Cooling water for a condenser passes through a quarter-turn valve on our benchtop vacuum pump. You have its plug, the part that the knob turns.

Measure from the inner face of the 1.5 mm panel. Inwards, the plug runs in a 12 mm bore, 22 mm deep, with water entering through the floor. An O-ring 9.5 × 1.5 seals it near the panel. At 13 mm depth a sprung PTFE ring with a 4 mm bore presses on it from one side. The ring's face is hollowed to a sphere of 5.98 mm radius, and touches out to 3.6 mm from the ring's own axis.

Outwards, the plug passes an 8.5 mm hole in the panel, which must also keep it in. The knob starts 3 mm outside the panel, with a D-shaped bore, 8 mm across and 7 mm deep, its flat 3.05 mm from the axis. When the valve is open that flat faces the PTFE ring; a quarter turn either way shuts it.

Pass 1 L/min, hold 1 bar, and allow for 0.5 N m. 4,000 a year.

Water comes in at the end and must leave at the side, so the plug has a 5 mm bore up its middle and a 4 mm cross hole at 13 mm depth. The hole runs square to the stem's flat, which points it at the seat when the valve is open.

Round the hole the plug is a ball of 5.98 mm radius. It fits the hollowed seat however that ring has turned; a cylinder would not. A quarter turn takes the hole's edge about 34° beyond the seat's contact.

I turn it from brass, which suits water and cuts cleanly, then mill the flat and cross hole. Tumbling rounds the hole's edges, which would otherwise shave the PTFE.

The necks beside the ball are 7.9 mm across. Over the 5 mm bore, 500 N mm ÷ 80 mm³ gives only 6 MPa. The 11.96 mm body cannot pass the panel's hole, and takes the water's thrust there: 0.1 × 113 mm² = 11 N. The groove has a 9.5 mm floor and squeezes the O-ring by 17%.

CAD program (CadQuery, mm):

```python
"""Valve plug."""

from math import cos, radians, sin
import cadquery as cq

SHEET = 1.5
BORE = 4
VALVE_D = 36
VALVE_BORE = 12
VALVE_DEEP = 22
VALVE_PORT = 13
STEM_D, STEM_FLAT, GROOVE_AT, GROOVE_D, GROOVE_W = 8, 3, 3.5, 9.5, 2
KNOB_GAP = 3
KNOB_BORE = 7
STEM_L = SHEET + KNOB_GAP + KNOB_BORE


def polar(r, angle):
    return r * cos(radians(angle)), r * sin(radians(angle))


PLUG_R, PLUG_L, PLUG_HOLLOW, BALL_ARC, BALL_NECK = VALVE_BORE / 2 - 0.02, VALVE_DEEP - 0.3, 14, 45, 2

groove_top = -GROOVE_AT + GROOVE_W / 2 - GROOVE_W / 2 + GROOVE_W / 2
groove_bottom = groove_top - GROOVE_W

# ball between two round necks, heights from the ball's centre
neck_x, neck_z = polar(PLUG_R + BALL_NECK / 2, BALL_ARC)
ball_x, ball_z = polar(PLUG_R, BALL_ARC)
mid_x, mid_z = polar(BALL_NECK / 2, (90 + 180 + BALL_ARC) / 2)
mid_x, mid_z = neck_x + mid_x, neck_z + mid_z
neck_end = neck_z + BALL_NECK / 2

plug = (
    cq.Workplane("XZ")
    .moveTo(0, STEM_L)
    .lineTo(STEM_D / 2 - 0.55, STEM_L)
    .lineTo(STEM_D / 2 - 0.05, STEM_L - 0.5)
    .lineTo(STEM_D / 2 - 0.05, -0.1)
    .lineTo(PLUG_R, -0.1)
    .lineTo(PLUG_R, groove_top)
    .lineTo(GROOVE_D / 2, groove_top)
    .lineTo(GROOVE_D / 2, groove_bottom)
    .lineTo(PLUG_R, groove_bottom)
    .lineTo(PLUG_R, neck_end - VALVE_PORT)
    .lineTo(neck_x, neck_end - VALVE_PORT)
    .threePointArc((mid_x, mid_z - VALVE_PORT), (ball_x, ball_z - VALVE_PORT))
    .threePointArc((PLUG_R, -VALVE_PORT), (ball_x, -ball_z - VALVE_PORT))
    .threePointArc((mid_x, -mid_z - VALVE_PORT), (neck_x, -neck_end - VALVE_PORT))
    .lineTo(PLUG_R, -neck_end - VALVE_PORT)
    .lineTo(PLUG_R, 0.6 - PLUG_L)
    .lineTo(PLUG_R - 0.5, -PLUG_L)
    .lineTo(0, -PLUG_L)
    .close()
    .revolve(360, (0, 0), (0, 1))
)

hollow = cq.Workplane("XY", origin=(0, 0, -PLUG_L)).circle(5 / 2).extrude(PLUG_HOLLOW)

# the panel keeps it in; the cross hole runs square to the flat, and meets the PTFE ring when the valve is open
cross_hole = (
    cq.Workplane("XZ", origin=(0, 0, -VALVE_PORT))
    .circle(BORE / 2)
    .extrude(VALVE_D / 2, both=True)
)

flat = cq.Workplane("XY", origin=(0, STEM_FLAT, STEM_L - KNOB_BORE - 1)).box(
    STEM_D, STEM_D, KNOB_BORE + 1, centered=(True, False, False)
)

result = plug.cut(hollow).cut(cross_hole).cut(flat)
```
